Honeycomb for a stiff table top, built from strips glued side by side between two steel skins.

1. The skins are 190 mm apart, with 0.1 mm of glue at each.
2. Strips run across the table at 12.5 mm pitch, every second one turned upside down, with 0.1 mm of glue where they touch.
3. The upper skin has rows of 38 holes at 25 mm. Every second strip is centred on a row. Under each hole hangs a cup 10 mm in diameter and 22 mm deep, which the strips must not touch.
4. The cups of a row are joined along the skin by ties 3.5 mm wide and 1.8 mm thick.
5. A support presses 5,000 N into any 200 mm square.
6. Strip ends meet the edging 468.7 mm from the table's centre line.
7. 34,500 strips a year, all alike.

Long, thin and alike by the ten thousand: this is work for a pair of meshing toothed rolls, which crimp the strip from coil. Ordinary roll forming bends along the strip, and these folds run across it. Galvanised DX51D, 0.3 mm thick, bends easily and needs no paint inside the panel.

The wave is 12.4 mm high, which with 0.1 mm of glue makes the 12.5 mm pitch. Its crests lie at the holes, 25 mm apart, alternately to either side. Each hole is then 5.9 mm from the nearest face, and the 5 mm radius of the cup clears it by 0.9 mm. The crests are 16 mm long, with nearly 15 mm of flat for glue.

The ties cross the slopes midway between holes, so each slope has a half-round notch 3.5 mm deep in one edge. Strips turned upside down carry theirs at the bottom, where no tie passes, so one form serves all.

Under a support there is about 1,190 mm² of steel: 5,000 / 1,190 = 4.2 MPa. The strip is 189.8 mm high and 937.4 mm long.

The part in CadQuery (millimetres):

```python
"""Core strip. Half hexagons; neighbouring strips meet crest to crest."""

from math import atan2, cos, sin, tan
import cadquery as cq

TOP_W = 1000
TOP_T = 200
SKIN_T = 5
GRID = 25
BORDER = 37.5
COLUMNS = round((TOP_W - 2 * BORDER) / GRID) + 1
INNER_H = TOP_T - 2 * SKIN_T
BOND = 0.1  # epoxy between the crests and at each skin
FOIL_T, CREST, CRIMP_R, STRIP_PITCH = 0.3, 16, 1, GRID / 2
CORE_H = INNER_H - 2 * BOND
WAVE_H = STRIP_PITCH - BOND
NOTCH_D = 7  # clears the ties of the cups


def crimp_angle():
    return atan2(WAVE_H - FOIL_T, GRID - CREST)


def strip_face(side):
    """Corners along one face (side = 1 or -1) of a core strip."""
    shift = side * FOIL_T / 2 * tan(crimp_angle() / 2)
    end = (COLUMNS - 1) / 2 * GRID + WAVE_H / 2
    corners = []
    for column in range(COLUMNS):
        x, way = (column - (COLUMNS - 1) / 2) * GRID, (-1) ** column
        y = (way * (WAVE_H - FOIL_T) + side * FOIL_T) / 2
        corners += [(x - CREST / 2 - way * shift, y), (x + CREST / 2 + way * shift, y)]
    return [(-end, corners[0][1]), *corners[1:-1], (end, corners[-1][1])]


def is_crimp(edge):
    """True for the corners between the two ends of the strip."""
    return abs(edge.Center().x) < (COLUMNS - 1) / 2 * GRID


def is_outer(edge):
    """True for edges on the outside of a crest."""
    return abs(edge.Center().y) > (WAVE_H - FOIL_T) / 2


strip = (
    cq.Workplane("XY", origin=(0, 0, -CORE_H / 2))
    .polyline(strip_face(1) + strip_face(-1)[::-1])
    .close()
    .extrude(CORE_H)
)
strip = strip.edges("|Z").filter(lambda e: is_crimp(e) and is_outer(e)).fillet(CRIMP_R + FOIL_T)
strip = (
    strip.edges("|Z")
    .filter(lambda e: e.geomType() == "LINE" and is_crimp(e))
    .filter(lambda e: abs(abs(e.Center().y) - (WAVE_H / 2 - FOIL_T)) < 1e-4)
    .fillet(CRIMP_R)
)

notches = cq.Workplane("XY")
for k in range(COLUMNS - 1):
    slope = cq.Plane(
        origin=((k - (COLUMNS - 2) / 2) * GRID, 0, CORE_H / 2),
        xDir=(0, 0, 1),
        normal=((-1) ** k * sin(crimp_angle()), cos(crimp_angle()), 0),
    )
    notches.add(cq.Workplane(slope).workplane(offset=-FOIL_T).circle(NOTCH_D / 2).extrude(2 * FOIL_T))

result = strip.cut(notches)
```
